- Keeps a cylindrical ball nut from leaving its seat in the carriage of a screw driven unit.
- Thrust on the nut: 3,900 N both ways. The seat's far end has a shoulder; this part takes the other direction, without play and without fitting shims.
- Nut: 40 mm in diameter, 0.8 mm chamfers. Its end lies 20 mm inside the core's end face, in a 40 H7 bore. A 25 mm screw runs through.
- Core face: four M5 threads, 10 mm deep, at ±14.5 mm across and ±21 mm up from the screw's axis.
- A guide block stands 9.5 mm in front of that face.
- A grease nozzle, 8 mm in diameter, crosses the gap 24.5 mm below the axis.
- Room round the axis: 46 mm wide, 29 mm up, 30 mm down.
- 500 a year.

The tight place is the 9.5 mm between core and guide block, where a flange, four screw heads and a clamping gap must all fit.

The flange is 8.5 mm thick and stands 0.5 mm off the core. A nose 20.5 mm long reaches the nut first, so the screws always clamp the nut and never just close the flange on the core, whatever the tolerances. That replaces shims. The other 0.5 mm keeps it off the guide block.

Each screw takes 3,900 / 4 = 975 N of the thrust, or 69 MPa on an M5. The nut stays free of play only while the preload is higher than that, so the screws are tightened to 3 N m: 3 / (0.2 x 0.005) = 3,000 N each, 12,000 N in all. With the thrust on top a screw bears at most 3,975 N, or 280 MPa; class 8.8 yields at 640 MPa. The heads are sunk 5.3 mm, with 3.2 mm of metal under them. The nose is 39.9 mm outside with a 29 mm bore, which clears the screw by 2 mm. Between the nut's chamfer and that bore it touches a ring of 38.4 x 29 mm, 498 mm². Preload and thrust together press there with at most 15,900 / 498 = 32 MPa, so 6061-T6, which yields at about 275 MPa, will do.

The flange is 41 x 54 mm, with an 8.6 mm notch at the bottom for the nozzle. Nose and flange are milled from both sides.

The part in CadQuery (millimetres):

```python
"""Nut retainer. Its nose presses the nut against the shoulder in the core.

x = 0 is the flange's face toward the core, and the nose points to -x. z counts from the unit's underside, so the
screw's axis lies at z = 63.
"""

import cadquery as cq

CLEARANCE = {2: 2.4, 2.5: 2.9, 3: 3.4, 4: 4.5, 5: 5.5, 6: 6.6}  # ISO 273 medium holes
COUNTERBORE = {3: 6, 4: 7.5, 5: 9.5, 6: 10.5}  # for ISO 4762 heads
LEAD_IN = 0.5  # chamfer on bores, spigots and shaft ends
PROFILE_PLAY = 0.3  # a side, where one profile lies in another


class Screw:
    """Size 120 x 80 unit with a ball screw."""

    # carriage core
    tower_l = 116
    # bearing blocks
    axis_z = 63


NUT_D, NUT_L = 40, 85  # its seat is H7
NUT_SHOULDER = 47  # the seat's end, from the carriage's middle
SCREW_WAY = 29  # through the core, the retainer and the stop plates
KEEL_GALLERY = (3.3, 38.5)  # diameter and height
NOZZLE_D = 8
RETAINER, RETAINER_R = (41, 54, 8.5), 3  # width, height and thickness of its flange
RETAINER_GAP, RETAINER_PLAY = 0.5, 0.1  # the flange stands off the core, so that the nut is clamped at every tolerance
RETAINER_X = Screw.tower_l / 2 + RETAINER_GAP
RETAINER_NOSE_L = RETAINER_X + NUT_SHOULDER - NUT_L
RETAINER_HOLES = [(y, Screw.axis_z + z) for y in (-14.5, 14.5) for z in (-21, 21)]
RETAINER_SCREW = (5, 12)
RETAINER_SINK = 5.3

u, face = Screw, RETAINER[2]
size = RETAINER_SCREW[0]

# Its flange, with a notch over the grease nozzle.
notch_w = NOZZLE_D + 2 * PROFILE_PLAY
notch = cq.Workplane("YZ").slot2D(2 * KEEL_GALLERY[1] + notch_w, notch_w, 90).extrude(face)
flange = (
    cq.Workplane("YZ", origin=(0, 0, u.axis_z))
    .rect(*RETAINER[:2])
    .extrude(face)
    .edges("|X")
    .fillet(RETAINER_R)
    .cut(notch)
)

nose = (
    cq.Workplane("YZ", origin=(0, 0, u.axis_z))
    .circle((NUT_D - RETAINER_PLAY) / 2)
    .extrude(-RETAINER_NOSE_L)
    .faces("<X")
    .edges()
    .chamfer(LEAD_IN)
)

result = (
    flange.union(nose)
    .copyWorkplane(cq.Workplane("YZ", origin=(face, 0, 0)))
    .pushPoints([(0, u.axis_z)])
    .hole(SCREW_WAY)
    .copyWorkplane(cq.Workplane("YZ", origin=(face, 0, 0)))
    .pushPoints(RETAINER_HOLES)
    .cboreHole(CLEARANCE[size], COUNTERBORE[size], RETAINER_SINK, face)
)
```
